Inside the welded slide of a punch press, two of these stand between the die plate and a deck whose underside is 277.45 mm above it, one under each adjusting screw. Each passes the screw's force, 267 kN at rated load and 400 kN at overload, straight down to the die. Above the deck a nut bears on a ring from 100 to 170 mm in diameter about the screw's axis. The screw's end, with a 94 mm stop disc and the heads of its screws, hangs through the deck and up to 40 mm below its underside. The crank's spent oil runs down through the slide, some of it along the screws, and leaves by an outlet in the slide's end, 16 mm above the die plate. The two axes are 300 mm apart. 48 a year.

This is a short column in pure compression that must be hollow at the top for the screw's stop disc. A length of heavy S235 pipe does it with no machining but the saw cuts and one drilled hole. It is 168.3 mm outside with a 22.2 mm wall, which is a stock size. A pipe of 170 by 22 mm would match the nut's ring exactly, but isn't stock and would have to be turned and bored from a heavier one, for the same wall area.

The outside matches the ring on which the nut bears to within 1 mm all round, so the force runs down through the deck into the wall and bends the deck little. The 123.9 mm bore clears the stop disc by 15 mm all round. The wall has 10,200 mm², so overload gives 39 MPa; buckling is no concern at 277 mm of length.

Both ends are sawn square, as they have to seat on the plates before they are welded. Pipe of this size welds to the die plate and the deck with a fillet round the outside. It is painted with the slide.

A 10 mm hole through the wall drains the pillar. Without it, oil that seeps down the screw's thread can't leave, and each pillar would take over 3 litres from the press's oil tank. The hole is 20 mm above the foot, where it clears the weld; less than 0.2 litres stay below it. It takes 2% of the wall's area, so overload gives 40 MPa there, and about three times that at the hole's edge, which is still little more than half the steel's yield. It is drilled before the pillar is welded in.

The part in CadQuery (millimetres):

```python
"""Slide pillar."""

import cadquery as cq

STROKE = 50.8
SHUT_HEIGHT = 203
BED_Z = 762
SHAFT_Z = 2012
THICK = 50.8
FACING = 0.5  # ground off a weldment's joint faces, guide seats and die face once it is stress relieved and straightened; the mill can't take one
BOLSTER_T = 101
THROW = STROKE / 2
ROD_L = 241
WRIST_H = 115
WRIST_Z = SHAFT_Z + THROW - ROD_L
FACE_T = 76.2 - FACING
DECK_T = THICK - FACING
COVER_T = THICK - FACING
CLAMP_T = 31.75
SLIDE_Z, COVER_Z = BED_Z + BOLSTER_T + SHUT_HEIGHT + STROKE, WRIST_Z - WRIST_H - CLAMP_T - COVER_T
WALL_Z = SLIDE_Z + FACE_T
WASHER_T, WHEEL_PLAY = 2.5, 0.6  # the nut is a worm wheel that sits on the deck; the washer and the play lie above it
SHOULDER_H = 76
DECK_Z = COVER_Z - WASHER_T - SHOULDER_H - WHEEL_PLAY
PILLAR_D, PILLAR_WALL, PILLAR_H = 168.3, 22.2, DECK_Z - DECK_T - WALL_Z  # a stock pipe
DRAIN_D, DRAIN_Z = 10, 20  # lets out the oil that seeps down the screw; clears the weld at the foot

outside = PILLAR_D
bore = PILLAR_D - 2 * PILLAR_WALL
length = PILLAR_H

drain = cq.Workplane("YZ").center(0, DRAIN_Z).circle(DRAIN_D / 2).extrude(outside)  # from the axis out, through one wall only

result = cq.Workplane("XY").circle(outside / 2).circle(bore / 2).extrude(length).cut(drain)
```
